- A robot's forearm has a hole in its front wall, through which eight screws are driven during assembly. This part closes it for good afterwards.
- Datum: where the forearm's axis crosses the wrist axis; x forward.
- Hole: 56 mm, along the forearm's axis.
- Wall round it: 5 mm thick and curved in one direction. Its outside is a cylinder of 50 mm radius, whose axis is parallel to the wrist axis at x = −111.
- The wrist turns just ahead, 130° either way. Its back stays within 47 mm of its axis, but its nose reaches 71 mm and at both ends of the turn comes within 2.7 mm of the wall, so nothing may stand out of the wall.
- No load; it keeps dust and grease off wires.
- It should look like part of the painted casting, and comes out only for a major repair.
- Ten a year.

The cap continues the wall it fills, so I give it the wall's own form: a round disc, curved to 50 mm outside and 45 mm inside, 5 mm thick throughout. Its highest point is at x = −61, flush with the casting and about 14 mm from the wrist's back. The wrist's nose comes much nearer: turned back 130°, it clears the cap by only 2.7 mm, near the upper or lower edge. So the cap is set flush, and surplus sealant is wiped off.

A curved disc like this would need a shaped fixture to mill, and ten a year pay for no mould. Printed in PA12 it needs neither, and it takes the same paint as the casting.

The diameter is 55.75 mm, 0.25 mm less than the hole, which leaves room for paint. A print of this size can come out 0.3 mm too large, so each cap is tried in its hole before painting, and its rim sanded until it slips in with that play.

It carries nothing and is rarely removed, so it has no screws or lugs. A bed of sealant holds it and keeps dust out.

CAD program (build123d, mm):

```python
"""Forearm cap. Closes the hole through which the forearm's eight screws are driven"""

import math
from build123d import *

FORE = (1, 0, 0)
LEFT = (0, 1, 0)
CUT = Mode.SUBTRACT


def facing(at, way, across=None):
    """A place whose z points along way."""
    return Location(Plane(at, x_dir=across or (LEFT if abs(way[0]) > 0.9 else FORE), z_dir=way))


def lifted(places, z):
    return [p * Pos(0, 0, z) for p in places]


def boss(d, z0, z1, *places, mode=Mode.ADD):
    with Locations(*lifted(places or [Location()], (z0 + z1) / 2)):
        Cylinder(d / 2, abs(z1 - z0), mode=mode)


def side(y):
    """The plane of a side view: its x and y are the link's x and z."""
    return Plane.XZ.offset(-y)


def outline(circles, plane=Plane.XY, grow=0):
    """Arcs and tangents round circles (u, v, radius) that are listed anticlockwise."""
    def rim(c, a):
        return plane.from_local_coords((c[0] + (c[2] + grow) * math.cos(a), c[1] + (c[2] + grow) * math.sin(a)))

    pairs = list(zip(circles, [*circles[1:], circles[0]]))
    normals = [math.atan2(b[1] - a[1], b[0] - a[0]) - math.acos((a[2] - b[2]) / math.dist(a[:2], b[:2])) for a, b in pairs]
    edges = []
    for k, (a, b) in enumerate(pairs):
        start, end = normals[k - 1], normals[k]
        edges.append(Edge.make_three_point_arc(rim(a, start), rim(a, start + (end - start) % math.tau / 2), rim(a, end)))
        edges.append(Edge.make_line(rim(a, end), rim(b, end)))
    return Face(Wire(edges))


def prism(circles, y0, y1, grow=0, mode=Mode.ADD):
    extrude(outline(circles, side(y0), grow), y1 - y0, dir=LEFT, mode=mode)


WALL = 6
FOREARM_NOSE = [(-111, 0, 50), (-156, 0, 82)]
DRIVER_HOLE = 56

with BuildPart() as cap:
    boss(DRIVER_HOLE - 0.25, -100, -50, facing((0, 0, 0), FORE))
    prism(FOREARM_NOSE, -40, 40, 0, Mode.INTERSECT)
    prism(FOREARM_NOSE, -40, 40, -WALL + 1, CUT)

result = cap.part
```
